In a bag gripper, plates beside the bag stop it from sliding out sideways. Each is carried by two bars, and each bar needs a bracket down from the gripper's frame. Datum: the axis of a claw's shaft; x outward, z up.

- Above: the flat underside of a frame plate at z = 108, with 6.6 mm holes at x = ±22.
- A 32 mm shaft turns through the bracket at the origin and must not touch it.
- The bar is 30 mm square T-slot profile along x, centred at z = −102, lying flat against the bracket. It reaches from x = −11 to 189 and must be adjustable along x. The plate beside the bag is fixed across its end at x = −11, and reaches from z = −82 down to −281.
- A swinging bar passes 230 mm from the origin.
- Load: in an emergency stop the bag pushes outward with 600 N per bracket, at z = −246.
- Dusty; weight counts.
- 1,200 a year.

The load lies nearly in one plane, so a flat plate does the job. I laser-cut it from 12 mm 6061-T6, which is light and thick enough to take M6 threads in its edge.

The top edge is milled square and tapped 16 mm deep at x = ±22, so screws come down through the frame plate and no angle bracket is needed. About that edge 600 N × 354 mm makes 212 N m, or some 4.8 kN on screws 44 mm apart.

A 36 mm hole clears the shaft by 2 mm. Beside it the plate is at least 66 mm wide. There 600 N × 246 mm = 148 N m over 7,300 mm³ gives 20 MPa.

Below the shaft the plate steps outward to x = 122, to put two 6.6 mm holes at x = 40 and 110 behind the bar. Their screws go into nuts in the bar's slot; loosened, they let it slide. The 70 mm between them keeps it from tilting. The bracket's inner edge stays at x = 22 or more there, 33 mm clear of the plate beside the bag. The far corner is about 170 mm from the shaft, clear of the swinging bar.

CAD program (FreeCAD, mm):

```python
"""Hanger, drawn flat: the origin is on the shaft's axis and x points outward, but y is up (the brief's z), and z runs through the plate's thickness."""

import math
import FreeCAD as App
import Part
from FreeCAD import Vector

LEFT = Vector(0, 1, 0)
UP = Vector(0, 0, 1)
BOTH = (1, -1)
DRILL_POINT, TAP_RUN_OUT = 140, 3  # degrees, pitches
PITCH = {3: 0.5, 4: 0.7, 5: 0.8, 6: 1, 8: 1.25, 10: 1.5, 12: 1.75, 16: 2, 20: 2.5, 24: 3}
CLEARANCE = {3: 3.4, 4: 4.5, 6: 6.6, 8: 9, 10: 11, 12: 13.5, 16: 17.5, 20: 22, 24: 26}
PLATE_T = 12
ADAPTER_HIGH = 30
RAIL_HIGH = 40
SLOT_CELL = 30  # profile 30, slot 8
BEAM_TOP = -ADAPTER_HIGH - PLATE_T - RAIL_HIGH
BEAM_LOW = BEAM_TOP - 2 * SLOT_CELL
HANG_Z = BEAM_LOW - PLATE_T
CLAW_Z = -262
CROSS_SCREW = 22
SHAFT_D = 32
SLIDE_Z = -102
SLIDE_SCREWS = (40, 110)
HANGER = [(-33, HANG_Z - CLAW_Z, 0), (33, HANG_Z - CLAW_Z, 0), (33, 8, 30), (122, -88, 16), (122, -120, 14), (26, -120, 14), (20, -60, 20), (-33, -22, 30)]


def corner_edges(corners):
    """Lines and arcs through corners (x, y, radius)."""
    points, turns = [Vector(x, y, 0) for x, y, r in corners], []
    for k, (p, c) in enumerate(zip(points, corners)):
        r = c[2]
        if not r:
            turns.append([p])
            continue
        a = (points[k - 1] - p).normalize()
        b = (points[(k + 1) % len(points)] - p).normalize()
        half = a.getAngle(b) / 2
        turns.append([p + a * (r / math.tan(half)), p + (a + b).normalize() * (r / math.sin(half) - r), p + b * (r / math.tan(half))])
    edges = []
    for k, turn in enumerate(turns):
        if len(turn) == 3:
            edges.append(Part.Arc(*turn).toShape())
        edges.append(Part.LineSegment(turn[-1], turns[(k + 1) % len(turns)][0]).toShape())
    return edges


def tap_drill(d):
    return round((d - PITCH[d]) * 20) / 20


def tapped_hole(d, depth, mouth):
    """The room of one tapped hole, from its mouth down along -y."""
    drill = tap_drill(d)
    end = depth + TAP_RUN_OUT * PITCH[d]
    tip = end + drill / 2 / math.tan(math.radians(DRILL_POINT / 2))
    profile = [(0, 0), (d / 2, 0), (d / 2, -depth), (drill / 2, -depth), (drill / 2, -end), (0, -tip), (0, 0)]
    wire = Part.makePolygon([mouth + Vector(x, y, 0) for x, y in profile])
    return Part.Face(wire).revolve(mouth, LEFT, 360)


def hanging_holes(thick):
    """Two threads in the milled top edge of a plate that hangs under the frame plate."""
    return [tapped_hole(6, 16, Vector(s * CROSS_SCREW, HANG_Z - CLAW_Z, thick / 2)) for s in BOTH]


plate = Part.Face(Part.Wire(corner_edges(HANGER))).extrude(UP * PLATE_T)

holes = [Part.makeCylinder((SHAFT_D + 4) / 2, PLATE_T + 2, Vector(0, 0, -1))]
holes += [Part.makeCylinder(CLEARANCE[6] / 2, PLATE_T + 2, Vector(x, SLIDE_Z, -1)) for x in SLIDE_SCREWS]
holes += hanging_holes(PLATE_T)

result = plate.cut(holes)
Part.show(result)
```
